Foot of a heavy robot arm, between the floor and the first reducer. Heights are from the floor, radii from the turning axis.
- Floor: eight M24 bolts on an 800 mm circle, in pairs 15° apart on the diagonals; 16 mm pins at radius 463 on the two front diagonals.
- Reducer output: 348 mm across, underside at 120, with 18 downward M16 threads on a 300 mm circle. Its case turns: 450 mm across from 125 up, 520 from 205 up, with screw heads under the 520 mm part that reach 504 mm across and down to 193.
- A cable tube, 130 mm at its foot, stands 6 mm deep in the middle.
- A 44 mm pin under the turning frame circles at radius 300, down to height 213. Stop it just past ±170°, and allow extra stops every 15°.
- Connector box: 300 mm wide, 420 behind the axis.
- Oil drains from the output at radius 150, in front.
- Peak loads: 11 kN m turning, 25 kN m tilting.
- 1,500 a year.

Tilting governs: 4 × 25 / (8 × 0.8) puts 15.6 kN on the worst floor bolt. That is little for M24, so the work is in leading it stiffly from the reducer to the feet. A cored sand casting in ductile iron gives the bell, deck and feet in one piece.

The skirt is 17 mm thick, but 9 mm in its three sunk panels and 7 mm midway between the cheeks of each foot; the cheeks meet it where it has its full thickness. The deck is 36 mm under the reducer's screws, which go in from the open underside. Each foot is 40 mm thick under its bolts and has two 16 mm cheeks up to the skirt. A well of 528 mm leaves the 450 mm part of the case free to turn, with 12 mm beside the screw heads, and the 520 mm part passes 5 mm above the crown.

The fixed stop is a block 48 mm wide at the rear. The pin meets it 8.8° before the rear centre line, so at 171°, with 11 / 0.3 = 37 kN. The block rises to 252 mm and overlaps the pin by 39 mm. Twenty notches in the crown, 46 mm wide, seat the extra stops. The block that carries the connector box reaches across a corner of the two at ±150°. Left whole, it would take up to 9 mm of their width, and a full-width stop would not go in; so these two are cut through that block too, 46 mm wide and down to height 148. A drilled way leads the oil to a plug in front. Only the seats, feet and holes are machined.

The part in CadQuery (millimetres):

```python
"""Base."""

import math
import cadquery as cq

LEAD_IN = 0.8
SKIN = 2  # what a spot face takes off a cast face
PITCH = {5: 0.8, 6: 1, 12: 1.75, 20: 1.5}
CARRIER_D, CARRIER_CIRCLE, CARRIER_SCREWS = 348, 300, 18
PILOT = 3  # depth of the recess that centres a link on its carrier
GUARD_SEAT = 130
BASE_R, CROWN_R, CROWN_Z, SKIRT_Z = 360, 325, 200, 10
DECK_Z, DECK_UNDER = 120, 84
FOOT_TIP, FOOT_Z, ANCHOR_CIRCLE, ANCHOR_SPREAD = 523, 40, 800, 7.5
SNOUT_X, BOX_WIDTH, BOX_LOW, BOX_TOP = -420, 300, 24, 232
SHEET = 3
STOP_PIN_X = 300
CLAMP_SPAN = 58
X, Y, Z = (1, 0, 0), (0, 1, 0), (0, 0, 1)
BACK, DOWN = (-1, 0, 0), (0, 0, -1)


def at(point, out=Z):
    return cq.Plane(origin=point, xDir=Y if out[0] else X, normal=out)


def polar(radius, angle):
    return radius * math.cos(math.radians(angle)), radius * math.sin(math.radians(angle))


def outline(workplane, points):
    """A polygon; a third number rounds that corner."""
    corners = []
    for before, here, after in zip([points[-1], *points], points, [*points[1:], points[0]]):
        tip, radius = cq.Vector(*here[:2]), here[2] if len(here) > 2 else 0
        if not radius:
            corners.append([tip])
            continue
        a, b = (cq.Vector(*before[:2]) - tip).normalized(), (cq.Vector(*after[:2]) - tip).normalized()
        half = a.getAngle(b) / 2
        reach = radius / math.tan(half)
        corners.append([tip + a * reach, tip + (a + b).normalized() * (radius / math.sin(half) - radius), tip + b * reach])
    start = corners[0][-1]
    wire = workplane.moveTo(start.x, start.y)
    for corner in [*corners[1:], corners[0]]:
        wire = wire.lineTo(corner[0].x, corner[0].y)
        if len(corner) == 3:
            wire = wire.threePointArc(corner[1], corner[2])
    return wire.close()


def box(u0, u1, v0, v1, corner):
    return [(u0, v0, corner), (u1, v0, corner), (u1, v1, corner), (u0, v1, corner)]


def square(along, across, corner):
    return box(-along / 2, along / 2, -across / 2, across / 2, corner)


def turned(section):
    return outline(cq.Workplane("XZ"), section).revolve(360, (0, 0), (0, 1))


def slab(plane, points, start, stop):
    """The outline drawn out along the normal of the plane."""
    return outline(cq.Workplane(plane).workplane(offset=start), points).extrude(stop - start)


def around(part, angles):
    """The part repeated about the axis of the base."""
    return cq.Workplane("XY").newObject([part.val().rotate((0, 0, 0), (0, 0, 1), angle) for angle in angles])


def sunk(places, wall):
    """A turned tool that goes down from each place."""
    tool = turned([(0, 0), *wall]).val()
    return places.eachpoint(lambda loc: tool.moved(loc), True)


def bored(places, d, depth):
    r = d / 2
    return sunk(places, [(r + LEAD_IN, 0), (r, -LEAD_IN), (r, -depth), (0, -depth)])


def drilled(places, d, depth):
    return sunk(places, [(d / 2, 0), (d / 2, -depth), (0, -depth - 0.3 * d)])


def tapped(places, size, depth):
    d, full = round(size - PITCH[size] + 0.01, 1), depth + 3 * PITCH[size]
    return sunk(places, [(size / 2, 0), (size / 2, -depth), (d / 2, -depth), (d / 2, -full), (0, -full - 0.3 * d)])


FOOT_ANGLES = (45, 135, 225, 315)
ANCHORS = [polar(ANCHOR_CIRCLE / 2, foot + way * ANCHOR_SPREAD) for foot in FOOT_ANGLES for way in (-1, 1)]
FOOT_JACKS = [polar(FOOT_TIP - 88, foot + way * ANCHOR_SPREAD / 3) for foot in FOOT_ANGLES for way in (-1, 1)]
SNOUT = at((SNOUT_X, 0, (BOX_LOW + BOX_TOP) / 2), BACK)
BASE_CLAMP = at((-225, 0, DECK_UNDER), DOWN)
BASE_PORT = at((CROWN_R + 10, 0, 160), X)
DRAIN_PORT, DRAIN_WAY, DRAIN_RING_D = at((350, 0, 102), X), at((CARRIER_CIRCLE / 2, 0, DECK_Z)), 17  # the oil of axis 1 leaves through its carrier
BASE_EARTH = at((SNOUT_X, 50, BOX_TOP - 20), BACK)  # left bare of paint

base = turned([(0, SKIRT_Z), (BASE_R, SKIRT_Z), (BASE_R, 92, 25), (CROWN_R + 4, 138, 20), (CROWN_R, CROWN_Z, 6), (0, CROWN_Z)])

foot = slab("XY", [(290, -150), (415, -108, 30), (FOOT_TIP, 0, 40), (415, 108, 30), (290, 150)], 0, FOOT_Z + 2)
cheeks = slab("XZ", [(280, 20), (428, 20), (428, 46, 14), (362, 122, 20), (280, 132)], -100, 100)
base = (
    base.union(around(foot, FOOT_ANGLES))
    .union(around(cheeks, FOOT_ANGLES))
    .cut(around(slab("XY", box(350, 520, -84, 84, 20), FOOT_Z + 2, 160), FOOT_ANGLES))
    .cut(cq.Workplane("XY", origin=(0, 0, -1)).circle(BASE_R - 2).extrude(SKIRT_Z + 1))
    .union(slab(SNOUT, square(BOX_WIDTH, BOX_TOP - BOX_LOW + SHEET, 3), -94, 0))
    .union(slab(SNOUT, box(-146, 146, -66, 100, 22), -140, 0))  # the rearmost notches cut into this block
)

# notches and sunk panels
notch = slab("XY", box(286, 360, -23, 23, 10), 148, CROWN_Z + 1)  # seats for movable stops
panel = slab("XY", box(352, 400, -48, 48, 4), 45, 140)
base = base.cut(around(notch, [angle for angle in range(-150, 151, 15) if angle])).cut(around(panel, (-90, 0, 90)))

stop = slab("XY", box(-332, -274, -24, 24, 8), 170, 252).faces("|Z").edges().fillet(5)  # the fixed stop of axis 1
base = base.union(stop).union(cq.Workplane(BASE_PORT).workplane(offset=SKIN).circle(22).extrude(-32))

# reducer well and cable way
base = (
    base.cut(turned([(0, DECK_Z + PILOT), (190, DECK_Z + PILOT), (194, 116), (264, 116, 10), (264, 260), (0, 260)]))
    .cut(turned([(75, DECK_Z - 6), (126, DECK_Z - 6), (130, 130), (72, 130)]))
    .cut(turned([(0, 0), (332, 0), (332, 30), (343, 40, 8), (343, 88, 16), (315, 132, 8), (282, 132, 8), (278, 96, 16), (169, 96), (165, DECK_UNDER), (135, DECK_UNDER),
                 (131, 96), (52, 96, 14), (52, 130), (0, 130)]))
    .cut(slab(SNOUT, square(236, 132, 20), -30, 1))
    .cut(slab(SNOUT, square(268, 180, 14), -80, -22))
    .cut(slab(at((SNOUT_X, 0, 0), X), box(-90, 90, 28, 104, 18), 16, 125))
)
base = (
    base.union(slab(BASE_CLAMP, square(32, 84, 8), -16, 0))
    .union(cq.Workplane(DRAIN_PORT).workplane(offset=SKIN).circle(17).extrude(-212 - SKIN))
)

# carrier pilot, cable guard seat and carrier screws
deck_screws = cq.Workplane(at((0, 0, DECK_UNDER), DOWN)).polarArray(CARRIER_CIRCLE / 2, 180 / CARRIER_SCREWS, 360, CARRIER_SCREWS)
base = (
    base.cut(bored(cq.Workplane(at((0, 0, DECK_Z + PILOT))), CARRIER_D, PILOT))
    .cut(bored(cq.Workplane(at((0, 0, DECK_Z))), GUARD_SEAT, 6))
    .cut(drilled(deck_screws, 17.5, DECK_Z - DECK_UNDER + 1))
)

# anchor faces and anchor holes
base = (
    base.cut(cq.Workplane(at((0, 0, FOOT_Z))).pushPoints(ANCHORS).circle(25).extrude(4))
    .cut(drilled(cq.Workplane(at((0, 0, FOOT_Z))).pushPoints(ANCHORS), 30, FOOT_Z + 1))
)

# box, hood, cover and clamp screws
snout_screws = cq.Workplane(at((SNOUT_X, 0, BOX_LOW + 22), BACK)).pushPoints([(y, 0) for y in range(-105, 106, 70)])
hood_screws = cq.Workplane(at((0, 0, BOX_TOP + SHEET / 2))).pushPoints([(SNOUT_X + 12, -105), (SNOUT_X + 12, 105)])
bottom_screws = cq.Workplane(at((0, 0, SKIRT_Z), DOWN)).polarArray(344, 30, 360, 6)
clamp_screws = cq.Workplane(BASE_CLAMP).pushPoints([(0, -CLAMP_SPAN / 2), (0, CLAMP_SPAN / 2)])
base = (
    base.cut(tapped(snout_screws, 6, 12))
    .cut(tapped(hood_screws, 5, 12))
    .cut(tapped(bottom_screws, 6, 12))
    .cut(tapped(clamp_screws, 6, 14))
)

# oil ports, leak oil way and oil drain
for port in (BASE_PORT, DRAIN_PORT):
    base = base.cut(cq.Workplane(port).circle(14).extrude(SKIN)).cut(tapped(cq.Workplane(port), 20, 18))
base = (
    base.cut(drilled(cq.Workplane(BASE_PORT), 8, 76))
    .cut(drilled(cq.Workplane(DRAIN_PORT).workplane(offset=-22), 18, 180))
    .cut(cq.Workplane(DRAIN_WAY).circle((DRAIN_RING_D + 1) / 2).extrude(-2))
    .cut(drilled(cq.Workplane(DRAIN_WAY), 10, 16))
)

# earth screw, jacking threads and guide holes
foot_top = at((0, 0, FOOT_Z + SKIN))
base = (
    base.cut(tapped(cq.Workplane(BASE_EARTH), 6, 15))
    .cut(tapped(cq.Workplane(foot_top).pushPoints(FOOT_JACKS), 12, FOOT_Z + SKIN + 4))
    .cut(cq.Workplane(foot_top).polarArray(FOOT_TIP - 60, 45, 360, 4).circle(8).extrude(-(FOOT_Z + SKIN + 1)))
)

# carrier dowel and calibration seat
base = (
    base.cut(cq.Workplane(at((0, 0, DECK_Z))).pushPoints([polar(CARRIER_CIRCLE / 2, -120)]).circle(4).extrude(-13))
    .cut(cq.Workplane(at((STOP_PIN_X + 8, 36, CROWN_Z))).circle(4).extrude(-9))
)

result = base
```
